- Hold a small motor's rear bearing from behind and set the shaft's end play to 0.02 mm, adjustable at assembly.
- Datum: the rear face of the bearing's outer ring, counting backwards.
- Bearing: outer diameter 19 mm; the shield is 16.6 mm across and lies 0.3 mm deeper than the outer ring's face. Shield and inner ring must not be touched.
- The shaft, 8 mm in diameter, turns at 1,000 rpm and ends at 3.5 mm.
- Housing: aluminium, bore threaded M20 x 0.5 from 0.2 mm to its rear face at 3.5 mm. Nothing may stand behind that face, as a circuit board follows.
- Thrust up to 170 N backwards.
- One per motor, 1,000 motors a year.

The part must push on the outer ring only, and do it to a hundredth or two. A wave washer would take up the play but go flat under 170 N, so I use a threaded ring.

It is turned from C360 brass, nose and thread in one chucking, so that the contact face stands square to the thread. The nose is 18.8 mm across and 1 mm high. A recess of 16.6 mm, 0.5 mm deep, leaves a narrow rim that meets the outer ring and clears shield and inner ring. The 8.8 mm bore gives the shaft 0.4 mm all round.

The thread fills the remaining 2.5 mm. Its shear stress under full thrust is only about 3 N/mm². With a 0.5 mm pitch, turning back 15° from contact gives 0.5 x 15 / 360 = 0.02 mm. Nothing clamps the ring there, so it goes in with thread locker on its thread and is set before that cures.

Two 2.2 mm holes, 14 mm apart, take a pin driver, so no hexagon has to stand out behind.

The model, in CadQuery:

```python
"""Bearing nut. Its nose meets the rear bearing's outer ring at z = 0, and backwards is -z; the recess clears the shield and the inner ring."""

import cadquery as cq

LEAD_IN = 0.3
REAR_CAP_H = 9.5
BEARING_H = 6
SHIELD_D = 16.6
RING_TAP_D, RING_H = 20, REAR_CAP_H - BEARING_H
RING_BORE, RING_NOSE_D, RING_NOSE_H, RING_RECESS_H, RING_HOLE_D, RING_HOLE_PITCH = 8.8, 18.8, 1, 0.5, 2.2, 14

nut = (
    cq.Workplane("XY", origin=(0, 0, -RING_H))
    .circle(RING_TAP_D / 2)
    .extrude(RING_H - RING_NOSE_H)
    .edges("%CIRCLE")
    .chamfer(LEAD_IN)
    .faces(">Z")
    .workplane()
    .circle(RING_NOSE_D / 2)
    .extrude(RING_NOSE_H)
    .faces(">Z")
    .workplane()
    .cboreHole(RING_BORE, SHIELD_D, RING_RECESS_H)
    .rarray(RING_HOLE_PITCH, 1, 2, 1)
    .hole(RING_HOLE_D)
)

result = nut
```
